The handle by which a finger unlatches an optical module and pulls it out. Sizes in mm; x from the centre, y back from the nose's front, z from its underside.

- Turns on two 1.2 pins at y 2.5, z 10.3. Their heads begin at x ±9.25.
- Must draw a sliding plate (x 7.6 to 8.0 each side) forward by at least 2, against 15 N in all. It pushes on a plate edge at y 4.7, z 7.2 to 9.6, reached through a window behind that edge.
- Closed: rests against the nose's face at y 3, below z 2.5. In front of that face the nose and its port begin at z 0.65, and the bar must lie below them. A nail notch lies behind, 9 wide. The nose's sides stand at x ±7.5.
- Open, at 60°: stops on two lugs reaching out to x ±8.55. Their slopes run from (y 1.8, z 5.5) to (y 2.4, z 4.5).
- Must not pass below z 0 when closed.
- A 30 N tug, along the legs or past the open stop, must not bend it.
- Indoor air, up to 70 °C. Quantity: 200,000 a year.

The tug decides the material. Spread over the 17.85 span between the legs, 30 N gives up to 67 N·mm. The bar is 2.2 wide and 0.45 thick, so it sees 900 MPa. Stainless 420 is stamped soft in a progressive die and then hardened to 48 HRC, with a yield near 1,350.

The bar lies flat under the nose, in reach of a nail. Each leg has a 1.3 hole for its pin, and a tooth bent inward through the plate's window. The tooth's working corner sits 1.2 below and 2.2 behind the pivot, so 60° moves the plate 2.14. Its lever is only 1.2 to 2.5, against about 10 at the bar, which keeps the finger's force low.

A second tab, bent in by 50°, lands on the lug. Past that stop, 15 N a leg becomes 15 x 10.1 / 4.45 = 34 N on each tab. Inside bend radii are 0.68, 1.5 times the thickness.

The part in OpenSCAD (millimetres):

```openscad
// Bail.

$fn = 96;

HALF_W = 18.35 / 2;
NOSE_X = 7.5;
BLOCK_Y = 7.1;
BLOCK_Z = 12.4;
CHIN_Y = 3;
LEDGE_Z = 2.5;
BAIL_T = 0.45;
BAIL_R = 0.68;
BAIL_X = 9.15;
BAR_Y = [0.8, CHIN_Y];  // at rest the bar's rear edge lies on the base
PIVOT_Y = 2.5;
PIVOT_Z = 10.3;
FINGER_Y = [5, 6.1];
PIN_D = 1.2;
PIN_PLAY = 0.1;
// front face, height and inner end of the drive tooth
TOOTH_Y = 4.7;
TOOTH_Z = [PIVOT_Z - 1.2, PIVOT_Z];
TOOTH_X = NOSE_X + 0.07;
TAB_Y = FINGER_Y[1] + 0.2;
TAB_Z = [7.3, 8.5];
TAB_ANGLE = 50;
TAB_FLAT = 0.46;

BEND_X = BAIL_X - BAIL_T - BAIL_R;  // centre of the bends in the leg
eps = 0.01;

// Points of an arc, both ends included.
function arc(centre, r, from, sweep) =
    let (n = max(1, ceil($fn * abs(sweep) / 360)))
    [for (i = [0:n]) centre + r * [cos(from + sweep * i / n), sin(from + sweep * i / n)]];

// The corner p between a and b, rounded to radius r.
function rounded_corner(a, p, b, r) =
    r == 0 ? [p] :
    let (
        u = (a - p) / norm(a - p),
        v = (b - p) / norm(b - p),
        angle = acos(u * v),
        centre = p + (u + v) / norm(u + v) * r / sin(angle / 2),
        start = p + u * r / tan(angle / 2) - centre
    )
    arc(centre, r, atan2(start[1], start[0]), -sign(cross(u, v)) * (180 - angle));

// A polygon from corners given as [x, y, radius].
module rounded_polygon(corners) {
    n = len(corners);
    xy = [for (c = corners) [c[0], c[1]]];
    polygon([
        for (i = [0:n - 1])
            each rounded_corner(xy[(i + n - 1) % n], xy[i], xy[(i + 1) % n], corners[i][2])
    ]);
}

// A strip that goes on from the leg's rear edge, bends inward from bend_y and ends in a flat.
module bent_strip(bend_y, angle, flat, low, high) {
    inner = BAIL_R;
    outer = BAIL_R + BAIL_T;
    centre = [BEND_X, bend_y];
    along = flat * [-sin(angle), cos(angle)];
    end = [cos(angle), sin(angle)];

    translate([0, 0, low])
        linear_extrude(high - low)
            polygon(concat(
                [centre + [outer, -0.1]],
                arc(centre, outer, 0, angle),
                [centre + outer * end + along, centre + inner * end + along],
                arc(centre, inner, angle, -angle),
                [centre + [inner, -0.1]]
            ));
}

// A leg seen from the side, from the bar round to the bar: pivot lobe, tooth, relief, stop tab, finger, fork.
function bail_side(root_z, tooth_end, tab_end) = [
    [BAR_Y[0], root_z, 0],
    [BAR_Y[0], 12.2, 2],
    [3.7, 12.2, 0.6],
    [3.7, TOOTH_Z[1], 0.3],
    [tooth_end, TOOTH_Z[1], 0],
    [tooth_end, TOOTH_Z[0], 0],
    [3.7, TOOTH_Z[0], 0.28],
    [3.7, TAB_Z[1], 0.28],
    [tab_end, TAB_Z[1], 0],
    [tab_end, TAB_Z[0], 0],
    [FINGER_Y[1], TAB_Z[0], 0.18],
    [FINGER_Y[1], 3.3, 0.53],
    [FINGER_Y[0], 3.3, 0.53],
    [FINGER_Y[0], 7.1, 0.4],
    [4, 7.1, 0.4],
    [BAR_Y[1], LEDGE_Z + 0.2, 1],
    [BAR_Y[1], root_z, 0]
];

root = TOOTH_Y - BAIL_R;

// An upright U, filled, with bottom corners of radius r about the bends.
module filled_u(r, top) {
    bend_z = BAIL_R + BAIL_T;
    hull() {
        for (x = [-BEND_X, BEND_X])
            translate([x, bend_z]) circle(r);
        translate([-BEND_X - r, bend_z])
            square([2 * (BEND_X + r), top - bend_z]);
    }
}

// the bar and both legs, as a bent sheet
module sheet() {
    translate([0, BLOCK_Y, 0])
        rotate([90, 0, 0])
            linear_extrude(BLOCK_Y)
                difference() {
                    filled_u(BAIL_R + BAIL_T, BLOCK_Z);
                    filled_u(BAIL_R, BLOCK_Z + eps);
                }
}

module side() {
    rotate([90, 0, 90])
        linear_extrude(2 * HALF_W, center = true)
            rounded_polygon(bail_side(-1, root, TAB_Y));
}

module tooth() {
    bent_strip(root, 90, BEND_X - TOOTH_X, TOOTH_Z[0], TOOTH_Z[1]);
}

module tab() {
    bent_strip(TAB_Y, TAB_ANGLE, TAB_FLAT, TAB_Z[0], TAB_Z[1]);
}

module pivot() {
    translate([0, PIVOT_Y, PIVOT_Z])
        rotate([0, 90, 0])
            cylinder(d = PIN_D + PIN_PLAY, h = 2 * (BAIL_X + eps), center = true);
}

module bail() {
    difference() {
        union() {
            intersection() {
                sheet();
                side();
            }
            for (m = [0, 1])
                mirror([m, 0, 0]) {
                    tooth();
                    tab();
                }
        }
        pivot();
    }
}

bail();
```
